Fingers must not reach a running belt at the end of our linear axis. Please design its guard, to open only with a key.

Sizes in mm, from the screw's axis and the outer face of the plate that the guard closes against. The plate is 112 x 46, centred 23.8 to the right of the axis. Two posts with M4 threads stand on it at 23.5 left and 34.5 right, level with the axis, and end 34 off the plate. The screw's pulley has rims 28 in diameter, and its hub ends 23 off the plate. The belt runs round a second pulley and reaches 71.3 to the right; its strands run within 13 above and below the axis.

The guard may stand up to 45 off the plate and must not overhang it. Dry indoor air, room temperature, occasional knocks. 1,500 a year.

A closed box with one open side, in this quantity, is a plain injection moulding. ABS takes the knocks.

The rim matches the plate's 112 x 46 outline, so no edge overhangs and no gap is left for a finger. Walls are 2 mm throughout. The box is 36 deep outside and 34 inside, so its end wall lands on the posts as the rim lands on the plate, and the screws cannot bow it.

Inside, the belt's far end clears the wall by about 6 mm and the pulley's rims by nearly 7 mm. The hub has 11 mm in front of it, more than it needs; the posts set that depth.

Sides have half a degree of draft, with no undercuts, and the outer end edges are rounded to 2 mm. Two 4.5 mm holes take M4 button-head screws, which need a hexagon key.

CAD program (CadQuery, mm):

```python
"""Pulley cover.

The origin is the middle of the plate's outer face, 23.8 to the right of the screw's axis; z points away from the plate.
"""

import cadquery as cq

CLEAR = {3: 3.4, 4: 4.5}
WALL, DRAFT = 2, 1
PLATE_W = 112
PLATE_H = 46
PLATE_X = 23.8
CASE_L = 36
POSTS_X = (34.5, -23.5)

room = (
    cq.Workplane("XY")
    .placeSketch(
        cq.Sketch()
        .rect(PLATE_W - 2 * WALL, PLATE_H - 2 * WALL)
        .vertices()
        .fillet(0.7)
    )
    .extrude(CASE_L - WALL, taper=DRAFT / 2)
    .faces(">Z")
    .edges()
    .fillet(0.5)
)

part = (
    cq.Workplane("XY")
    .rect(PLATE_W, PLATE_H)
    .extrude(CASE_L, taper=DRAFT / 2)  # draft
    .faces(">Z")
    .edges()
    .fillet(WALL)
    .cut(room)
    .faces(">Z")
    .workplane(origin=(0, 0, 0))
    .pushPoints([(x - PLATE_X, 0) for x in POSTS_X])
    .hole(CLEAR[4])
)

result = part
```
